- Holds the rear bearing and the gearmotor of a camera's roll drive.
- Datum: roll axis, x across, z up; y forward from the bridge's rear face. A front plate lies at y 17.5.
- Front plate: M3 threads at (-24, 8) and (39, -8), 3 mm dowels at (-24, -8) and (39, 8). It holds the shaft's front bearing, another 6902 on the axis, and the pinion's bearing at x 24.8.
- Bearing 6902, 28 x 7, put in from behind.
- Gear on the axis: 36.8 across, from y 12. Pinion at x 24.8, 16 across, from y 12; its hub, 12 across, reaches back to y 7.
- Motor behind, at x 24.8: pilot 10, M2 screws 17 apart in z.
- Slip ring posts: M3, on radius 18 at -40° and 140°.
- Board tray below: M3 at x ±24, y 3.25, z -19.5.
- Housing room: x ±49, z -29 to 20.
- Loads: about 500 N on the bearing, when a corner of the head hits an obstacle; 41 N at the motor's pilot.
- Sealed, dry. 60 a year.

The gears work only if shaft and motor stand 24.8 mm apart. So one milled 6061 piece holds both, and bearing seat and motor pilot are cut in one clamping, from behind. The dowel holes open to the front: for them the piece is turned over and set true by the 24 mm bore and the pilot, which go right through. Two dowels and two long M3 screws, on opposite corners, bring it true to the front plate.

It is a table on two legs, 71 x 37 mm and 17.5 mm deep. The legs are 8 mm wide and pass the large gear by 1.6 mm and the pinion by 2.2 mm.

Round the shaft the table is 9 mm thick: 7 mm for the bearing and a 2 mm shoulder, open to 24 mm. That leaves 3 mm to the gear. At the motor it is 6.5 mm, with the M2 heads sunk by 2.5 mm out of the pinion's way. The pilot is reamed to 10.02 mm, so that the motor lines up with its pinion.

Slip ring posts and tray screw into the same piece.

The part in CadQuery (millimetres):

```python
"""Bridge."""

from math import cos, radians, sin
import cadquery as cq

SIDES = (-1, 1)
PITCH = {2: 0.4, 3: 0.5, 4: 0.7, 5: 0.8, 6: 1.0, 8: 1.25, 10: 1.5, 16: 1.5, 27: 1.5}
CLEAR = {2: 2.4, 3: 3.4, 4: 4.5, 5: 5.5, 6: 6.6}
COUNTERBORE = {2: 4.3, 4: 8}
LEAD_IN = 0.4
PRESS, SLIP = 0.01, 0.03  # interference of bearings and dowels; clearance of what slides on
DOWEL_D = 3
CARRIER_TOP = 253
BOX_Y, BOX_BOTTOM = 264, 194
BOX_L = 69
BOX_H = CARRIER_TOP - BOX_BOTTOM
ROLL_BEARING_D, ROLL_BEARING_W, ROLL_SHOULDER_BORE, ROLL_SHOULDER = 28, 7, 24, 2  # 6902, with their shoulders between them
ROLL_SEAT = ROLL_BEARING_D - PRESS
GEAR_MODULE = 0.8
GEAR_TEETH = 44
PINION_TEETH = 18
GEAR_FACE = 5
GEAR_L = 8.5
CENTRES = GEAR_MODULE * (GEAR_TEETH + PINION_TEETH) / 2
HEAD_MOTOR_PCD = 17
HEAD_MOTOR_PILOT = 10
MOTOR_PLATE_T = 6.5
HEAD_PILOT_SEAT = HEAD_MOTOR_PILOT + 0.02  # reamed, so that the motor lines up with its pinion's bearing
PINION_STEP = 0.5
RECESS_Y = BOX_Y + BOX_L + 1.5
ROLL_BEARING_Y = RECESS_Y - PINION_STEP + GEAR_L - GEAR_FACE
ROLL_GEAR_Y = ROLL_BEARING_Y - GEAR_L
BRIDGE_Y, BRIDGE_X, BRIDGE_Z, BRIDGE_BOSS_X, LEG_W = ROLL_GEAR_Y - 12, (-28, 43), (-19.5, 17.5), 17.5, 8
BRIDGE_SCREWS = [(BRIDGE_X[0] + LEG_W / 2, 8), (BRIDGE_X[1] - LEG_W / 2, -8)]
BRIDGE_DOWELS = [(x, -z) for x, z in BRIDGE_SCREWS]
SLIP_RING_R = 18
SLIP_RING_TURN = -40
SLIP_RING_SCREWS = [(s * SLIP_RING_R * cos(radians(SLIP_RING_TURN)), s * SLIP_RING_R * sin(radians(SLIP_RING_TURN))) for s in SIDES]
TRAY_T = 2
TRAY_POST = 2.5
TRAY_FEET = [(s * 24, BRIDGE_Y + MOTOR_PLATE_T / 2) for s in SIDES]


def tapped(body, m, grip):
    """A blind thread for a screw that reaches grip deep."""
    return (
        body.circle(m / 2).cutBlind(grip + 1.6 * PITCH[m]),
        body.circle(round(m - PITCH[m], 1) / 2).cutBlind(grip + 3.2 * PITCH[m]),
    )


length, boss = RECESS_Y - BRIDGE_Y, ROLL_BEARING_W + ROLL_SHOULDER
back = cq.Workplane("XZ")
front = cq.Workplane("XZ", origin=(0, length, 0))

bridge = (
    back.moveTo(sum(BRIDGE_X) / 2, sum(BRIDGE_Z) / 2)
    .rect(BRIDGE_X[1] - BRIDGE_X[0], BRIDGE_Z[1] - BRIDGE_Z[0])
    .extrude(-length)
    .edges("|Y")
    .fillet(2)
)
for x, floor in ((BRIDGE_X[0] + LEG_W, boss), (BRIDGE_BOSS_X, MOTOR_PLATE_T)):
    end = BRIDGE_X[1] - LEG_W
    pocket = front.moveTo((x + end) / 2, 0).rect(end - x, BOX_H).extrude(length - floor)
    bridge = bridge.cut(pocket)

# bearing seat with its lead-in, and the shoulder's bore
bridge = bridge.copyWorkplane(back).pushPoints([(0, 0)]).cboreHole(ROLL_SHOULDER_BORE, ROLL_SEAT, ROLL_BEARING_W, boss)
bridge = bridge.faces("<Y").edges(cq.selectors.RadiusNthSelector(-1)).chamfer(LEAD_IN)

# pilot and counterbored screw holes for the head gearmotor, from the pinion's side of its plate
motor = cq.Workplane("ZX", origin=(CENTRES, MOTOR_PLATE_T, 0))
bridge = (
    bridge.copyWorkplane(motor)
    .pushPoints([(0, 0)])
    .hole(HEAD_PILOT_SEAT, MOTOR_PLATE_T)
    .copyWorkplane(motor)
    .pushPoints([(s * HEAD_MOTOR_PCD / 2, 0) for s in SIDES])
    .cboreHole(CLEAR[2], COUNTERBORE[2], 2.5, MOTOR_PLATE_T)
)

bridge = (
    bridge.copyWorkplane(back)
    .pushPoints(SLIP_RING_SCREWS)
    .hole(3, boss)
    .copyWorkplane(back)
    .pushPoints(BRIDGE_SCREWS)
    .hole(CLEAR[3], length)
)
bridge = bridge.cut(front.pushPoints(BRIDGE_DOWELS).circle((DOWEL_D + SLIP) / 2).extrude(5.5))

# blind threads for the tray's feet
grip = 10 - TRAY_T - TRAY_POST
feet = cq.Workplane("XY", origin=(0, 0, BRIDGE_Z[0])).pushPoints([(x, y - BRIDGE_Y) for x, y in TRAY_FEET])
bridge = bridge.cut(feet.circle(3 / 2).extrude(grip + 1.6 * PITCH[3]))
bridge = bridge.cut(feet.circle((3 - PITCH[3]) / 2).extrude(grip + 3.2 * PITCH[3]))

result = bridge
```
